Small control cards stand upright on the main board of a power module. We want one connector that both joins the circuits and holds the card, the same for all three cards in a module. With two modules in each product, that is 60,000 a year.

- Nine connections at 2.54 mm pitch, for signals and small supplies only.
- Main board: 1.6 mm thick, nine 1 mm holes in a row.
- Card: 1.6 mm thick, 26 mm high, with its lower edge on the main board and nine 1 mm holes 4 mm above that edge. The card's face is 1.3 mm from the row of holes in the main board.
- Cards are never unplugged. Both ends are wave or hand soldered, so the body must stand that heat and resist flame.

Since the cards are never unplugged, a plug and socket would only add height and contacts that can fail. An angled pin header, soldered at both ends, does the job with one bought part.

It has nine 0.7 mm pins at 2.54 mm pitch. Each goes down through the main board, projecting 1.2 mm below, and turns to leave the body sideways 4 mm up. There it passes through the card and projects 0.6 mm for the solder joint.

The body is 22.9 mm long, 2.6 mm thick and 5 mm high. Its side lies flat against the card, 1.3 mm from the pin row, so card and header stand square on the board. Nine joints in a row then hold a card only 26 mm high. Glass-filled PBT of flame class V0 stands the soldering heat.

CAD program (CadQuery, mm):

```python
"""Card header."""

import cadquery as cq

PCB = 1.6
HEADER_LEADS = [((k - 4) * 2.54, 0, 0.7) for k in range(9)]
HEADER_UP = 4
HEADER_OUT = 1.3


def leads(body, pins, top=0.5):
    for x, y, d in pins:
        pin = cq.Workplane("XY", origin=(x, y, top)).circle(d / 2).extrude(-(top + PCB + 1.2))
        body = body.union(pin)
    return body


header = cq.Workplane("XY").box(
    len(HEADER_LEADS) * 2.54, 2 * HEADER_OUT, HEADER_UP + 1, centered=(True, True, False)
)
header = leads(header, HEADER_LEADS)
header = header.union(
    cq.Workplane("XZ")
    .pushPoints([(x, HEADER_UP) for x, _, _ in HEADER_LEADS])
    .circle(HEADER_LEADS[0][2] / 2)
    .extrude(-(HEADER_OUT + PCB + 0.6))
)

result = header
```
